The return spring of a hydraulic ram needs a fixed upper end inside the ram's 23 mm hollow, and this part ties it to the cylinder's floor against 231 N. With that floor as datum, there is an M8 thread 12 mm deep on the axis, the spring (107 mm long when free, 17 mm inside, 22 mm outside) must bear upwards at 88.5 mm, and the hollow's roof stands at 93 mm with the ram down and rises 30 mm from there. A ring with a 16 mm bore slides along it with the ram and must let oil through; once the ram is in place, the only access is an M8 x 1 bleed hole in the roof, and 300 a year run in oil.

This is a long headed screw, turned from C45 and blackened. The load is small: at the 6.1 mm neck beside the M8 thread, 231 / 29.5 = 8 MPa.

The shank is 14 mm, thicker than strength asks, because the spring is over five times as long as its mean diameter and could bow. Inside the 17 mm coil the shank holds it straight. It still leaves 1 mm all round in the sliding ring for oil.

The head is 22 mm across, so it covers the whole coil and clears the hollow by 0.5 mm all round. It is 3.5 mm thick and ends at 92 mm, 1 mm under the roof when the ram is down.

Its socket is for a 4 mm key, which passes through the bleed hole. The rod can therefore be tightened with ram and spring already round it. The 14 mm shoulder seats on the floor, and the 10 mm stud stops short of the thread's end.

The model, in FreeCAD:

```python
"""Spring rod. Stands in the cylinder's floor with the return spring under its head; its key goes in through the ram's bleed hole."""

import FreeCAD as App
import Part
from FreeCAD import Vector
import math

SLIP = 0.1  # loose sliding clearance
BREAK = 0.3
EDGE = 0.5
DRILL_POINT = 118
SPRING_ROD_D, SPRING_ROD_L, SPRING_ROD_HEAD_D, SPRING_ROD_HEAD_H = 14, 88.5, 22, 3.5
SPRING_ROD_THREAD = 8
SPRING_ROD_STUD = 10
BLEED_SOCKET = (4, 3, 3.5)
COARSE = {4: 0.7, 6: 1, 8: 1.25, 10: 1.5, 12: 1.75, 14: 2, 16: 2}
UP = Vector(0, 0, 1)
DOWN = Vector(0, 0, -1)


def turned(points):
    """A solid of revolution about Z from its outline, (diameter, height) or (diameter, height, chamfer)."""
    corners = [Vector(p[0] / 2, 0, p[1]) for p in points]
    path = []
    for k, (point, corner) in enumerate(zip(points, corners)):
        beside = corners[k - 1], corners[(k + 1) % len(corners)]
        path += [corner + (other - corner).normalize() * point[2] for other in beside] if len(point) > 2 else [corner]
    return Part.Face(Part.makePolygon(path + path[:1])).revolve(Vector(0, 0, 0), UP, 360)


def stud(d, pitch, shoulder, length):
    """A male thread from its relief at the shoulder to its chamfered tip; a negative length points down."""
    root, step = d - 1.5 * pitch, math.copysign(pitch, length)
    return [(root, shoulder), (root, shoulder + 2 * step), (d, shoulder + 2.75 * step), (d, shoulder + length - 0.75 * step), (root, shoulder + length)]


def point(d):
    """The length of the cone that a drill leaves beyond its full diameter."""
    return d / 2 / math.tan(math.radians(DRILL_POINT / 2))


def hexagon(af, z):
    r = af / 2 / math.cos(math.radians(30))
    corners = [Vector(r * math.cos(math.radians(60 * k)), r * math.sin(math.radians(60 * k)), z) for k in range(6)]
    return Part.Face(Part.makePolygon(corners + corners[:1]))


def key_socket(body, socket, top):
    """Drills and broaches a hexagon socket in the body."""
    key, depth, drilled_to = socket
    d = key + 2 * SLIP
    drill = turned([(0, top), (d, top), (d, top - drilled_to), (0, top - drilled_to - point(d))])
    broach = hexagon(key + SLIP, top).extrude(DOWN * depth)
    return body.cut(drill).cut(broach)


top = SPRING_ROD_L + SPRING_ROD_HEAD_H
rod = turned([(0, -SPRING_ROD_STUD), *stud(SPRING_ROD_THREAD, COARSE[SPRING_ROD_THREAD], 0, -SPRING_ROD_STUD)[::-1], (SPRING_ROD_D, 0, EDGE),
              (SPRING_ROD_D, SPRING_ROD_L), (SPRING_ROD_HEAD_D, SPRING_ROD_L, BREAK), (SPRING_ROD_HEAD_D, top, EDGE), (0, top)])
rod = key_socket(rod, BLEED_SOCKET, top)

result = rod
Part.show(result)
```
